The cam bends a thin ball bearing oval, and with it the toothed rim of a strain wave gear. z = 0 is its motor side.

- Bearing: 45 mm bore, 9 mm wide, inner ring 1.65 mm thick, radial clearance 0.025 mm. It needs 0.3 mm of lift on the long axis and as much inward on the short one. It is pressed on from the motor side and must hold against 240 N of thrust. Its far side lies at z = 9.
- Coupling disc: face at z = 12.05, with two opposite lugs pointing at the cam, 5.97 mm wide, 2 mm high, from 17 to 20 mm radius. Play 0.01 to 0.05 mm.
- Hub sleeve: 25 mm, through the middle, floating 0.3 mm each way.
- Shim rings, 35 mm across, at z = -0.05.

The gear must run without play, yet the limits of cup, ring gear and bearing add up to 0.07 mm either way on the long axis. We can't grind anything but round and flat. 3,000 a year.

The oval has to be exact, but it can't be ground. It is fine-milled on a turned blank of tempered 42CrMo4, which needs no hardening afterwards that could distort it. The profile is held to 0.008 mm either way. Cams are made in 15 grades, 0.01 mm apart on the long axis, and each gear set takes the one that removes its play.

The oval is an ellipse with half axes of 22.81 and 22.21 mm: a mean diameter of 45.025 mm, 0.3 mm out and in. The extra 0.025 mm is the press that holds the bearing and takes up its clearance.

A round shoulder, 47.5 mm across and 3 mm thick, backs the bearing on the far side. It stays lower than the inner ring all round. The 6 mm slot for the lugs runs across this shoulder, 2.2 mm deep, so it never cuts into the bearing's seat. Its flanks are flat and can be ground. The 25.64 mm bore lets the hub float.

The model, in CadQuery:

```python
"""Wave cam."""

import cadquery as cq

BREAK = 0.3  # broken edge
WAVE = 0.3  # at the balls the cam lifts the cup this far on its long axis, and lets it in as far on the short one
WAVE_BORE, WAVE_W = 45, 9
CAM_SHOULDER_D, CAM_SHOULDER_T = 47.5, 3
CAM_T = WAVE_W + CAM_SHOULDER_T
CAM_PRESS = 0.025
CAM_D = WAVE_BORE + CAM_PRESS  # mean diameter of the oval
FLOAT = 0.3  # the hub can move so far off the cam's axis
SLOT_W, SLOT_DEPTH = 6, 2.2
HUB_D = 25
FLOAT_BORE = HUB_D + 2 * FLOAT + 0.04  # of cam and slide disc


def oval(d):
    """Half axes of a circle of this diameter, once the cam has bent it."""
    return d / 2 + WAVE, d / 2 - WAVE


shoulder = (
    cq.Workplane("XY", origin=(0, 0, WAVE_W))
    .circle(CAM_SHOULDER_D / 2)
    .extrude(CAM_SHOULDER_T)
    .faces(">Z")
    .edges()
    .chamfer(BREAK)
)

cam = (
    cq.Workplane("XY")
    .ellipse(*oval(CAM_D))
    .extrude(WAVE_W)
    .faces("<Z")
    .edges()
    .chamfer(BREAK)
    .union(shoulder)
    .faces(">Z")
    .workplane(origin=(0, 0, CAM_T))
    .hole(FLOAT_BORE)
    .edges("%CIRCLE")
    .edges(cq.selectors.RadiusNthSelector(0))
    .chamfer(BREAK)
    .faces(">Z")
    .workplane(origin=(0, 0, CAM_T))
    .rect(2 * CAM_SHOULDER_D, SLOT_W)
    .cutBlind(-SLOT_DEPTH)
)

result = cam
```
